Design the piece at the top of a fan's pole that holds the tilting head. Take the horizontal tilt axis as datum. The head comes down as a tongue 6 mm thick and 23 mm wide, with a 6.2 mm hole on the axis. Its lower shoulders must land on a flat 13 mm below the axis when the head is tilted 10 degrees either way. A hand knob with an M6 stud, standing 24.6 mm out of the knob over a 1.6 mm washer, has to clamp the tongue against 1.3 N m from the head, with about 1 N m at the knob. Below, the piece fits a steel tube of 22 mm outside and 19 mm inside, which has a 4.5 mm screw hole 25 mm below its top, at right angles to the stud. Indoor use, 50,000 a year.

Two cheeks have to close on the tongue when the knob is turned, yet stay one piece with the pole. I die-cast it in aluminium A380 and mill the slot parallel, 6.1 mm wide, with its floor 13 mm below the axis. A 1.5 mm slit carries on below the floor, to about 33 mm under the axis. It lets the cheeks bend in by the 0.1 mm of play, so the stud's force goes into gripping.

The near cheek is drilled 6.2 mm and the far one tapped M6. A 14 mm boss lengthens the far cheek to 15 mm from the centre, so the stud engages over about 11 mm, which suits a soft aluminium thread. The spigot is 18.7 mm across and 32 mm long, cored to keep the casting's walls even. It is tapped M4 through both walls for the screw through the tube. The outside is painted black.

The part in OpenSCAD (millimetres):

```openscad
// Fork.

$fn = 96;

DRAFT = 1.5;
INNER_D = 22;
TUBE_WALL = 1.5;
FORK_R = 12;
FORK_FLOOR = 13;
FORK_SHOULDER = 16;
FORK_FACE = 8.5;
FORK_BOSS = 15;
SPIGOT_D = INNER_D - 2 * TUBE_WALL - 0.3;
SPIGOT_L = 32;
SPIGOT_SCREW = 25;
SLOT_W = 6.1;
TILT_HOLE = 6.2;
SLIT_W = 1.5;
SAW_D = 63;
SAW_ASIDE = 20;
SAW_DOWN = 4;
eps = 0.01;

// A round boss or core, d across at its start and drafted toward its end.
module peg(d, length, draft = DRAFT) {
    cylinder(h = length, r1 = d / 2, r2 = d / 2 - length * tan(draft));
}

module spigot_core() {
    draft = 2;
    translate([0, 0, -FORK_SHOULDER - SPIGOT_L - eps])
        peg(11 + 2 * eps * tan(draft), SPIGOT_L + eps, draft);
}

module flat() {
    rotate([90, 0, 0])
        linear_extrude(height = 2 * FORK_R, center = true)
            hull() {
                offset(r = 2) offset(delta = -2)
                    polygon([[FORK_FACE, 15], [FORK_FACE, -12], [15, -16], [15, 15]]);
                // only the corner at the foot of the flat stays round
                polygon([[FORK_FACE, 15], [15, -16], [15, 15]]);
            }
}

module fork_body() {
    foot = -FORK_SHOULDER - SPIGOT_L;
    dome_r = FORK_R - 0.5;
    difference() {
        rotate_extrude()
            polygon(concat(
                [[0, FORK_R]],
                [for (a = [90:-3.75:0]) [0.5 + dome_r * cos(a), 0.5 + dome_r * sin(a)]],
                [
                    [FORK_R, 0.6 - FORK_SHOULDER],
                    [INNER_D / 2, -FORK_SHOULDER],
                    [SPIGOT_D / 2, -FORK_SHOULDER],
                    [SPIGOT_D / 2, foot + 1.5],
                    [SPIGOT_D / 2 - 1, foot],
                    [0, foot]
                ]
            ));
        // flats on the cheeks
        flat();
        mirror([1, 0, 0]) flat();
    }
    // boss
    rotate([0, -90, 0]) peg(14, FORK_BOSS);
}

module slot() {
    translate([-SLOT_W / 2, -1.5 * FORK_R, -FORK_FLOOR])
        cube([SLOT_W, 3 * FORK_R, 3 * FORK_R]);
}

// a slit lets the cheeks close on the tongue
module slit() {
    for (side = [1, -1])
        translate([0, side * SAW_ASIDE, -SAW_DOWN])
            rotate([0, 90, 0])
                cylinder(h = SLIT_W, d = SAW_D, center = true, $fn = 240);
}

// M6 in the far cheek
module far_hole() {
    translate([-FORK_BOSS - eps, 0, 0])
        rotate([0, 90, 0])
            cylinder(h = FORK_BOSS + FORK_FACE + eps, d = 6);
}

module tilt_hole() {
    rotate([0, 90, 0])
        cylinder(h = FORK_FACE + eps, d = TILT_HOLE);
}

// M4 in both walls
module screw_hole() {
    translate([0, 0, -FORK_SHOULDER - SPIGOT_SCREW])
        rotate([90, 0, 0])
            cylinder(h = 2 * SPIGOT_D, d = 4, center = true);
}

difference() {
    fork_body();
    slot();
    slit();
    far_hole();
    tilt_hole();
    spigot_core();
    screw_hole();
}
```
